A folding drone propeller has two blades, each on an upright pivot. The hub holds the pivots' lower ends, and this plate holds the upper ones.

Datum: rotor axis, x along the propeller.

- Lies on the hub's central block, 28 mm long and 30 mm wide.
- Four M4 screws pass through it at (±8.1, ±8.1).
- Pivots: 7.97 mm diameter at x = ±27. They need a close fit, since play unbalances the rotor.
- A washer of 12 mm on each pivot's screw holds the plate down.
- Under the plate, each blade's friction washer is 22 mm across and its spring washer 16 mm.
- Each pivot pulls outward with 760 N at 3,900 rpm.
- Lift tilts the blade, which pushes up with about 800 N at the spring washer's edge, 8 mm outboard of the pivot's axis.
- Wet, with chemical mist; 600 pieces a year.

The outward pull is easy: 760 N over (30 - 8) x 3 mm is 12 MPa. The push from the tilting blade sets the thickness. At worst it bends the plate across the pivot's hole, where 22 mm of width is left: 800 x 8 / (22 x 3² / 6) = 194 MPa. I choose 3 mm of 7075-T6, which yields at about 500 MPa. The load changes with thrust, so fatigue is to be tested.

The outline is a slot shape, 84 mm long and 30 mm wide. Its round ends reach 15 mm past the pivots and so cover the washers below. It is as wide as the hub's block.

The plate is laser cut. A laser edge is too rough and tapered for a pivot, so the pivot holes are cut small, then drilled and reamed to 8.02 mm in a jig. The anodising, 0.02 mm thick, grows half of that outward on each side and brings them to 8 mm, which leaves 0.03 mm of play. The four screw holes are 4.5 mm; they only clamp, and stay as cut. Black anodising guards the surface.

CAD program (FreeCAD, mm):

```python
"""Hub plate."""

import math

import FreeCAD as App
import Part
from FreeCAD import Vector

ARM_ANGLES = (225, 315, 45, 135)  # of the four screws, round the rotor axis
M4_CLEAR = 4.5
PIVOT_X = 27
HUB_W = 30
HUB_BOLT_R = 11.5
HUB_PLATE_T = 3
PIVOT_D = 8


def polar(r, angle):
    return r * math.cos(math.radians(angle)), r * math.sin(math.radians(angle))


HUB_BOLTS = [polar(HUB_BOLT_R, a) for a in ARM_ANGLES]


def hub_outline():
    x, r = PIVOT_X, HUB_W / 2
    return Part.Face(Part.Wire([
        Part.LineSegment(Vector(-x, -r, 0), Vector(x, -r, 0)).toShape(),
        Part.Arc(Vector(x, -r, 0), Vector(x + r, 0, 0), Vector(x, r, 0)).toShape(),
        Part.LineSegment(Vector(x, r, 0), Vector(-x, r, 0)).toShape(),
        Part.Arc(Vector(-x, r, 0), Vector(-x - r, 0, 0), Vector(-x, -r, 0)).toShape(),
    ]))


pivot = PIVOT_D

part = hub_outline().extrude(Vector(0, 0, HUB_PLATE_T))
for x, y in HUB_BOLTS:
    part = part.cut(Part.makeCylinder(M4_CLEAR / 2, HUB_PLATE_T + 2, Vector(x, y, -1)))
for x in (-PIVOT_X, PIVOT_X):
    part = part.cut(Part.makeCylinder(pivot / 2, HUB_PLATE_T + 2, Vector(x, 0, -1)))

result = part
Part.show(result)
```
